Under a robot's cast base is a round wiring room, 372 mm across and open at the bottom. Design the cover that keeps dust and spray out of it.

Take the room's axis as datum. Five M5 threads, 10 mm deep, lie evenly on a 387 mm circle in the flat rim round the opening, the first at 0°. Once the robot is mounted, the cover comes off downward through a 404 mm hole. Before that, the robot is set down on a flat floor with the rim only 8 mm above it, and neither cover nor screw heads may touch.

The cover bears only its own weight. 400 a year.

The cover must reach past a 387 mm screw circle and still drop through a 404 mm hole. A diameter of 398 mm leaves 3 mm all round in the hole and 13 mm of overlap on the rim.

Height decides the thickness. An M5 cap screw's head takes 5 mm of the 8 mm available, so 2 mm sheet leaves 1 mm above the floor. A disc of that size weighs about 2 kg, which five small screws hold easily.

It is laser-cut from DC01 in one pass, with no bends. The five 5.5 mm holes give the screws 0.5 mm of play. They stand 227 mm apart, so a film of sealant on the rim closes the joint between them.

CAD program (build123d, mm):

```python
"""Base cover."""

import math
from build123d import *

def polar(radius, angle, about=(0, 0)):
    return about[0] + radius * math.cos(math.radians(angle)), about[1] + radius * math.sin(math.radians(angle))


def ring(count, circle, first=0, about=(0, 0)):
    return [polar(circle / 2, first + k * 360 / count, about) for k in range(count)]


BASE_COVER_D, BASE_COVER_SCREWS = 398, ring(5, 387)
SHEET = 2
CUT = Mode.SUBTRACT

with BuildPart() as cover:
    with BuildSketch():
        Circle(BASE_COVER_D / 2)
        with Locations(*BASE_COVER_SCREWS):
            Circle(2.75, mode=CUT)
    extrude(amount=SHEET)

result = cover.part
```
